Between the inner rings of two 626 bearings on a 6 mm shaft, something must hold a distance of 3.5 mm while a screw clamps the rings together with 1 kN. The rings' shoulders are 9.4 mm across. From the lower ring's face up to 3.05 mm, a fixed web with a 16.6 mm bore surrounds the space. The piece turns at 6,482 rpm. It is dropped in before the shaft, whose end has a 0.2 mm chamfer, and must stay in line until the shaft arrives. 3,000 are needed a year.

The length is given, so the questions are strength and staying centred. A sleeve of 8.6 mm outside and 6.1 mm bore bears only on the inner rings. At its chamfered ends 22.8 mm² remain, so 1 kN gives 44 MPa, which is easy for 6061-T6.

A plain sleeve could slide sideways and block the shaft. I add a thin collar at mid-length, 16 mm across, which leaves 0.3 mm all round in the web. The bore's 0.3 mm chamfers and the shaft's own 0.2 mm catch more than that offset, so the shaft finds its way in. The collar is central, so the piece fits either way up. It is turned from bar, and the second end is faced parallel in a collet, because a tilted face would tilt the bearing rings. Anodising keeps off corrosion.

The model, in CadQuery:

```python
"""Bearing spacer."""

import cadquery as cq

LEAD_IN = 0.3  # chamfer where pieces go together
BEARING_W = 6
WASHER_Z = 0.4  # heights ending in _Z run up the shaft from the motor's mounting face; a washer and a clip lie below the lower bearing
WASHER_T = 1.5
WASHER_SKIRT = 1.2
CLIP_T = 0.7
CLIP_Z = WASHER_Z + WASHER_T + WASHER_SKIRT
LOWER_BEARING_Z = CLIP_Z + CLIP_T
UPPER_BEARING_Z = 13.3
SPACER_D, SPACER_BORE, COLLAR_D, COLLAR_T = 8.6, 6.1, 16, 0.8  # the collar keeps the spacer in line until the shaft is in
SPACER_Z = LOWER_BEARING_Z + BEARING_W
SPACER_L = UPPER_BEARING_Z - SPACER_Z

collar = cq.Workplane("XY", origin=(0, 0, SPACER_L / 2)).cylinder(COLLAR_T, COLLAR_D / 2)

spacer = (
    cq.Workplane("XY")
    .circle(SPACER_D / 2)
    .extrude(SPACER_L)
    .union(collar)
    .faces(">Z")
    .workplane()
    .hole(SPACER_BORE)
    .edges(cq.selectors.RadiusNthSelector(0))
    .chamfer(LEAD_IN)
)

result = spacer
```
